- Carries a glass code disc and a ring magnet on the rear end of a servo motor's shaft.
- Datum: the shaft's shoulder; rearward is positive.
- Shaft seat: 7.99 mm diameter, 11 mm long, with a flat 0.5 mm deep from 0.5 to 7 mm.
- Disc: 40 mm outside, 12 mm bore, 1 mm thick, front face at 8.5 mm. It is centred under a microscope, then glued.
- Magnet: 18 x 12 x 2 mm, directly behind the disc, magnetised across. Sensors behind it read its field.
- The disc must be adjustable along the shaft for a 0.4 mm sensor gap, and locked in angle to the flat.
- A fixed lamp arm comes within 12 mm of the axis; a circuit board stands at 12.5 mm.
- 3,000 rpm, up to 100 °C.
- Total: 3,000 yearly.

All the fits lie round one axis, so the hub is turned. Aluminium 6061 is chosen because a steel hub would short part of the ring magnet's field.

The 8 mm bore slides on the 7.99 mm seat while the sensor gap is set. One M3 set screw then bears on the shaft's flat, which fixes height and angle together. The body is 16 mm outside, so the screw has a 4 mm wall to hold in and does not stand out.

A flange of 22 mm, 2 mm thick, supports the glass. Its rim stays 1 mm nearer the axis than the lamp arm. The register behind it is 11.8 mm for the 12 mm disc. This leaves 0.1 mm all round to centre the track and fill with glue. The hub ends level with the magnet, 1 mm before the board.

CAD program (build123d, mm):

```python
"""Encoder hub. Its set screw bears on the shaft's flat, which clocks the code to the rotor's poles. Origin: its front face, 1 mm behind the shaft's shoulder.
Sizes that end in _AT are counted along the whole drive, where the shoulder lies at 231.5."""

from build123d import *

EDGE = 0.5
SMALL_EDGE = 0.3
ENCODER_SEAT = 8
SMALL_SCREW = 3
ENCODER_HUB_AT = 232.5
DISC_AT = 240
ENCODER_HUB_D = 16
ENCODER_HUB_FLANGE = 22
ENCODER_HUB_RIM = 2
SET_SCREW_AT = 235.3
DISC_BORE = 12
DISC = 1
GLUE_GAP = 0.1
COUNT_MAGNET = 2


def half_section(*points):
    """Half the section of a round piece, through (diameter, z). A third number chamfers that corner, a fourth rounds it."""
    with BuildSketch(Plane.XZ) as section:
        Polygon(*[(d / 2, z) for d, z, *_ in points], align=None)
        for d, z, *edge in points:
            if edge:
                corner = section.vertices().sort_by_distance((d / 2, z, 0))[0]
                chamfer(corner, edge[0]) if edge[0] else fillet(corner, edge[1])
    return section.sketch


disc = DISC_AT - ENCODER_HUB_AT
top = disc + DISC + COUNT_MAGNET
with BuildPart() as hub:
    revolve(half_section((ENCODER_SEAT, 0, EDGE), (ENCODER_HUB_D, 0, SMALL_EDGE), (ENCODER_HUB_D, disc - ENCODER_HUB_RIM), (ENCODER_HUB_FLANGE, disc - ENCODER_HUB_RIM), (ENCODER_HUB_FLANGE, disc),
                         (DISC_BORE - 2 * GLUE_GAP, disc), (DISC_BORE - 2 * GLUE_GAP, top, SMALL_EDGE), (ENCODER_SEAT, top)))
    with BuildSketch(Plane.YZ), Locations((0, SET_SCREW_AT - ENCODER_HUB_AT)):
        Circle(SMALL_SCREW / 2)
    extrude(amount=ENCODER_HUB_D / 2, mode=Mode.SUBTRACT)

result = hub.part
```
